Each of the two gantry columns of a glue dispenser needs a true seat on its welded sheet-metal base; that makes 600 seats a year. The seat lies on the frame's 2 mm top flange and comes up through a 24 x 110 mm opening in the deck, whose upper face is 1.5 mm above the flange; the column's foot, 31 x 112 mm, must not touch the deck. From the seat's middle, four M8 screws rise at 23.5 and 45.5 mm to front and rear, and a cable way of 28 x 14 mm lies between them. The gantry must be squared to the table's rails when bolted on. With the head at its end of travel, one column brings about 145 N of weight, and ±80 N more when the head pushes sideways with 120 N, 437 mm up.

The loads are small; flatness after welding is the problem. The pad is laser cut from S235 plate, 22 x 108 mm, and welded to the flange. It starts 3 mm thick and is faced to 2 mm together with the frame's other seats, which removes the welding distortion.

At 2 mm it stands 0.5 mm above the deck, so the column bears on machined steel and not on painted sheet. The outline leaves 1 mm of play all round in the deck's opening.

That play has no room for a weld: a 2 mm fillet round the outline would reach 1 mm too far and hold the deck off the flange. So the pad has two 6 mm holes on its long middle line, 34.5 mm to front and rear, for plug welds from above. The facing mills them flush, and 3 mm of steel stays between them and the screw holes.

The screw holes are 10 mm for M8, which gives 1 mm each way for squaring the gantry. The cable way leaves 4 mm of steel on each side. One long pad, not four small ones, keeps the whole foot on one face.

The model, in FreeCAD:

```python
"""Column pad."""

import FreeCAD as App
import Part
from FreeCAD import Vector

CORNER = 2
COLUMN_PAD = (22, 108, 2)
COLUMN_HOLE = 10
FOOT_SCREW_Y = (-45.5, -23.5, 23.5, 45.5)
FOOT_SLOT = (28, 14)
WELD_HOLE = 6
WELD_Y = (-34.5, 34.5)


def column_pattern():
    """Four screw holes and the cable way under a column."""
    length, width = FOOT_SLOT
    r = width / 2
    y = length / 2 - r
    slot = Part.Wire([
        Part.Arc(Vector(r, y, 0), Vector(0, y + r, 0), Vector(-r, y, 0)).toShape(),
        Part.LineSegment(Vector(-r, y, 0), Vector(-r, -y, 0)).toShape(),
        Part.Arc(Vector(-r, -y, 0), Vector(0, -y - r, 0), Vector(r, -y, 0)).toShape(),
        Part.LineSegment(Vector(r, -y, 0), Vector(r, y, 0)).toShape(),
    ])
    pattern = [Part.Face(slot).extrude(Vector(0, 0, COLUMN_PAD[2]))]
    for y in FOOT_SCREW_Y:
        pattern.append(Part.makeCylinder(COLUMN_HOLE / 2, COLUMN_PAD[2], Vector(0, y, 0)))
    return pattern


seat = Part.makeBox(*COLUMN_PAD, Vector(-COLUMN_PAD[0] / 2, -COLUMN_PAD[1] / 2, 0))
corners = [e for e in seat.Edges if e.BoundBox.ZLength > COLUMN_PAD[2] / 2]
seat = seat.makeFillet(CORNER, corners)
seat = seat.cut(column_pattern())
for y in WELD_Y:  # for plug welds to the flange, milled flush by the facing
    seat = seat.cut(Part.makeCylinder(WELD_HOLE / 2, COLUMN_PAD[2], Vector(0, y, 0)))

result = seat
Part.show(result)
```
